A drone's spray tank is lifted out for filling and stands on the ground on two of these.

- Full tank: 24 kg, with its centre of mass about 235 mm above its floor.
- The floor is 260 mm wide and flat over 176 mm from front to back. It rises 1° both ways from its middle line.
- Each foot is centred 87 mm to one side of the middle, on two M5 threads 14 mm either side of its own centre.
- A hose coupling hangs 51 mm below the floor and must stay off the ground.
- In the aircraft the floor is 197 mm above the ground, and 100 mm must stay clear.
- The full tank must stand on a 10° slope.
- Mud, chemicals, careless setting down.
- 600 a year.

Height has two limits. The coupling needs more than 51 mm, and clearance under the aircraft allows 97. I choose 85 mm, which keeps the coupling 34 mm off the ground and leaves 112 mm under the aircraft.

The tank tips forward or back first, so the foot runs the full 176 mm of flat floor. The centre of mass is then 320 mm up and 88 mm from the edge, which gives 15°.

It is a hollow box, 50 mm wide with 2 mm walls, open below. One deep core forms the inside, and the sides have 1° of draft to release. The top follows the floor's slope, so it bears all over. Each end wall has a V notch at the bottom. Glass-filled nylon takes knocks at this thin wall, and one small mould makes both feet.

The part in CadQuery (millimetres):

```python
"""Tank foot. The tank stands on these when it is lifted out."""

import math
import cadquery as cq

SIDES = (1, -1)
FOOT_W = 50
FOOT_L = 176
FOOT_H = 85
FOOT_WALL = 2
FOOT_SCREW_X = 14
FOOT_NOTCH = 21


def foot_body(wall):
    """Its top follows the draft of the tank's floor, and bears on it all over."""
    rise = FOOT_L * math.tan(math.radians(1))
    sections = [
        cq.Sketch()
        .rect(FOOT_W - 2 * (wall + slim), FOOT_L - 2 * (wall + slim))
        .vertices()
        .fillet(5 - wall - slim)
        .moved(cq.Location((0, 0, z)))
        for z, slim in ((-FOOT_H, 0), (rise, 1.5))
    ]
    above = (
        cq.Workplane("YZ")
        .polyline([(0, -wall), (FOOT_L, rise - wall), (FOOT_L, 10), (-FOOT_L, 10), (-FOOT_L, rise - wall)])
        .close()
        .extrude(FOOT_W, both=True)
    )
    return cq.Workplane("XY").placeSketch(*sections).loft(ruled=True).cut(above)


def foot_notch():
    return (
        cq.Workplane("XZ", origin=(0, FOOT_L, 0))
        .polyline([(-12, -FOOT_H), (12, -FOOT_H), (0, FOOT_NOTCH + 3 - FOOT_H)])
        .close()
        .extrude(2 * FOOT_L)
        .edges(">Z")
        .fillet(2)
    )


screw_holes = (
    cq.Workplane("XY", origin=(0, 0, 1))
    .pushPoints([(s * FOOT_SCREW_X, 0) for s in SIDES])
    .circle(5.5 / 2)
    .extrude(-(FOOT_WALL + 2))
)

result = foot_body(0).cut(foot_body(FOOT_WALL)).cut(foot_notch()).cut(screw_holes)
```
